Carries and covers a dividing head's auxiliary gears; 400 a year.
- Datum: the tilt axis at the base's side face; x forward, y up, z outward.
- Base: M8 threads at (-110, -18), (-115, -119), (-40, -119); 6 mm dowels, 12 mm proud, at (-116, -102), (-58, -121).
- Idler on the datum axis: 60 mm diameter, z = 7 to 23; hub 36 mm.
- Cross gear at (-55.2, -9.7): 60 mm, z = 7 to 23; helical gear on it 52 mm, z = 42 to 56; then a 3 mm thrust washer. Its fixed stud ends in a 13 mm seat and M12 thread.
- Input shaft, 22 mm, runs rearward at y = -57.8, z = 49, with a 52 mm helical gear centred at x = -55.2 and a 2 mm washer behind it. A 3 mm plug, glued in, closes this gear's 54 mm room at the front.
- Oil: an M6 cup above the cross gear, at z = 36; a groove in the input shaft leads oil from the gears' room into its bore.
- With the head tilted down, a 60 mm gear (z = 7 to 23) reaches (-7, -61) and a 70 mm flange (to z = 6) reaches (-8, -55).
- Gear forces under 250 N at each mesh; coolant and chips.

The gears' axes run in two directions at right angles, and forces are low. So the shape is a thin shell that follows them, with a solid block 34 mm long round the input shaft behind its gear, and a foot for the screws. Sand-cast iron gives this in one piece, and 400 a year pays for the pattern. It has at least 2° of draft from a flat back and one core under the input boss.

The solid block is a weak spot. Beside walls of 4 to 8 mm it sets last, and may be porous just where the shaft's bore runs. Its wide part must end 8 mm behind the gear's room, and the taper to the 34 mm boss must start there. That leaves 6 mm of iron round the bore along the boss, and makes the core under it 26 mm longer.

The rooms are bored 64 mm round the spur gears and 56 mm round the cross helical gear, leaving roughly 4 to 8 mm of wall round the cross gear. The cross stud's seat goes through the end wall, 59.2 mm out, so the gear has 0.2 mm of play against its washer.

The input shaft runs directly in a 22 mm bore about 82 mm long. At these loads the iron serves as its bearing, and the length keeps the shaft in line.

Two reliefs, one 76 mm across and 8 mm deep, the other 62 mm across and 24 mm deep, let the flange and gear swing past when the head is tilted down. The 18 mm foot is spot-faced to 13 mm for the screws. An oil cup's hole enters above the cross gear.

The part in build123d (millimetres):

```python
"""Gear housing."""

from math import cos, radians, sin, tan
from build123d import *

def polar(r, angle, about=(0, 0)):
    return about[0] + r * cos(radians(angle)), about[1] + r * sin(radians(angle))


SLIP = 0.02
END_PLAY = 0.2
CLEARANCE = {4: 4.5, 5: 5.5, 6: 6.6, 8: 9, 10: 11}
COUNTERBORE = {6: 11, 8: 15, 10: 17}
DRAFT, LEAD_IN = 2, 0.5
DRUM_R = 95
MODULE = 2
SPUR_TEETH = 28
SPUR_CENTRES = MODULE * SPUR_TEETH
HELICAL_TEETH = 17
HELIX = 45
HELICAL_W = 14
HELICAL_Z = 49
HELICAL_D = MODULE * HELICAL_TEETH / cos(radians(HELIX))
CROSS_ANGLE = 190
CROSS_AT = polar(SPUR_CENTRES, CROSS_ANGLE)
CROSS_SEAT_D = 13
CROSS_WASHER, INPUT_WASHER = (37, 13, 3), (32, 22.1, 2)  # hard washers take the helical gears' thrust
CASE_R, CASE_TOP_R, CASE_H, HOOD_R, HOOD_H, HOOD_ANGLE, FOOT_H = 37, 33.5, 69, 42.5, 33, 53, 18
FOOT = [(-123, -5), (-128, -132), (-27, -132), (-27, -105), (-42, -90), (-42, -5)]
FOOT_SCREWS, FOOT_SEAT = [(-110, -18), (-115, -119), (-40, -119)], 13
FOOT_DOWELS = [(-116, -102), (-58, -121)]
DOWEL_D = 6
SPUR_ROOM, SPUR_ROOM_H, HELICAL_ROOM, HUB_ROOM = 64, 25, 56, 42
SWING_ROOMS = [(76, (-6, -55), 8), (62, (-7, -61), 24)]  # for the 70 mm flange and the 60 mm gear, with the head tilted down
CROSS_SHOULDER, INPUT_FLOOR = HELICAL_Z + HELICAL_W / 2 + END_PLAY, HELICAL_W / 2 + END_PLAY + INPUT_WASHER[2]
CASE_FLOOR, CASE_SEAT = CROSS_SHOULDER + CROSS_WASHER[2], CASE_H - 2
INPUT_CASE_D, INPUT_FRONT, INPUT_CONE, INPUT_BOSS_D, INPUT_BOSS_END = 64, -18.5, (43, 55), 34, 91
INPUT_ROOM = 54
INPUT_D = 22
OIL_CUP_Z, OIL_CUP_SEAT = 36, 34
INPUT = Pos(CROSS_AT[0], CROSS_AT[1] - HELICAL_D, HELICAL_Z) * Rot(0, -90, 0)  # from the datum; its z runs rearward, its x outward
ALONG_Y = Rot(-90, 0, 0)
CUT = Mode.SUBTRACT


class Turned(BasePartObject):
    """A half section of (diameter, z) corners, revolved about z; a third number chamfers its corner."""

    def __init__(self, *corners, mode=Mode.ADD):
        at, points = [Vector(c[0] / 2, c[1]) for c in corners], []
        for i, corner in enumerate(corners):
            ends = (at[i - 1], at[(i + 1) % len(at)])
            points += [at[i] + (end - at[i]).normalized() * corner[2] for end in ends] if any(corner[2:]) else [at[i]]
        with BuildPart() as solid:
            with BuildSketch(Plane.XZ):
                Polygon(*points, align=None)
            revolve(axis=Axis.Z)
        super().__init__(solid.part, mode=mode)


class Shaft(Turned):
    """Steps of (diameter, z at which it ends) from z = start, with both ends chamfered; the diameters in seats have a lead-in."""

    def __init__(self, start, *steps, bore=0, ends=(0.5, 0.5), seats=(), mode=Mode.ADD):
        starts = [start] + [z for _, z in steps]
        corners = [(d, z) for (d, end), begin in zip(steps, starts) for z in (begin, end)]
        between = [(d, z, LEAD_IN * (round(d) in seats and d == max(e for e, at in corners if at == z))) for d, z in corners[1:-1]]
        super().__init__((bore, start), (*corners[0], ends[0]), *between, (*corners[-1], ends[1]), (bore, starts[-1]), mode=mode)


def bore(d, start, end):
    Shaft(start, (d, end), ends=(0, 0), mode=CUT)


def housing_casting(back):
    """The outside as cast, down to z = back."""
    slope = tan(radians(DRAFT))
    with BuildPart() as drum:
        with Locations(CROSS_AT):
            Turned((0, -4), (2 * CASE_R, -4), (2 * CASE_TOP_R, CASE_H), (0, CASE_H))
        fillet(drum.edges().group_by(Axis.Z)[-1], 5)
    with BuildPart() as hood:
        with BuildSketch(Plane.XY.offset(-4)) as fan:
            Polygon((0, 0), polar(99, HOOD_ANGLE), polar(99, 120), polar(99, CROSS_ANGLE), align=None)
            Circle(HOOD_R + 0.5, mode=Mode.INTERSECT)
            fillet(fan.vertices(), 6)
        extrude(amount=HOOD_H + 4, taper=DRAFT)
        fillet(hood.edges().group_by(Axis.Z)[-1], 3)
        add(drum.part)
        fillet(hood.edges(Select.NEW).filter_by(lambda e: e.center().Z > 0), 2.5)
    with BuildPart() as case:
        with BuildSketch(Plane.XY.offset(INPUT_CONE[0])):
            with BuildLine():
                shoulders = [polar(INPUT_CASE_D / 2, side * (90 - DRAFT)) for side in (1, -1)]
                ThreePointArc(shoulders[0], (INPUT_CASE_D / 2, 0), shoulders[1])
                Polyline(shoulders[0], polar(60, 180 - DRAFT, shoulders[0]), polar(60, 180 + DRAFT, shoulders[1]), shoulders[1])
            make_face()
        extrude(amount=INPUT_CONE[0] - INPUT_FRONT + 5, dir=(0, 0, -1))
        Turned((0, INPUT_CONE[0]), (INPUT_CASE_D - 1, INPUT_CONE[0]), (INPUT_BOSS_D, INPUT_CONE[1], 4), (INPUT_BOSS_D, INPUT_BOSS_END - back), (0, INPUT_BOSS_END - 1.5 * back))
        split(bisect_by=Plane((INPUT_ROOM / 2, 0, INPUT_FRONT), z_dir=(-slope, 0, 1)))
    with BuildPart() as casting:
        with BuildSketch(Plane.XY.offset(-4)) as foot:
            Polygon(*FOOT, align=None)
            fillet(foot.vertices(), 12)
        extrude(amount=FOOT_H + 4, taper=DRAFT)
        fillet(casting.edges().group_by(Axis.Z)[-1], 3)
        add(INPUT * case.part)
        add(hood.part)
        split(bisect_by=Plane.XY.offset(back))
        for seam in ((-85, -27, 58), (-71, -91, FOOT_H)):
            fillet(casting.edges().sort_by_distance(seam)[0], 2.5)
    return casting.part


with BuildPart() as housing:
    add(housing_casting(0))
    bore(2 * DRUM_R + 4, 0, 1)
    bore(SPUR_ROOM, 0, SPUR_ROOM_H)
    bore(HUB_ROOM, 0, HOOD_H + 4)
    for d, at, deep in SWING_ROOMS:
        with Locations(at):
            bore(d, 0, deep)
    with Locations(CROSS_AT):
        bore(SPUR_ROOM, 0, SPUR_ROOM_H)
        bore(HELICAL_ROOM, 0, CASE_FLOOR)
        Hole(CROSS_SEAT_D / 2)
        bore(25, CASE_SEAT, CASE_H)
    with Locations(INPUT):
        bore(INPUT_ROOM, INPUT_FRONT - 20, INPUT_FLOOR)
        bore(INPUT_D, 0, INPUT_BOSS_END)
    with Locations(*FOOT_SCREWS):
        bore(CLEARANCE[8], 0, FOOT_H)
        bore(COUNTERBORE[8], FOOT_SEAT, FOOT_H)
    with Locations(*FOOT_DOWELS):
        bore(DOWEL_D + SLIP, 0, FOOT_H)
    with Locations(Pos(*CROSS_AT, OIL_CUP_Z) * ALONG_Y):
        bore(6, 0, CASE_R)
        bore(10, OIL_CUP_SEAT, CASE_R)

result = housing.part
```
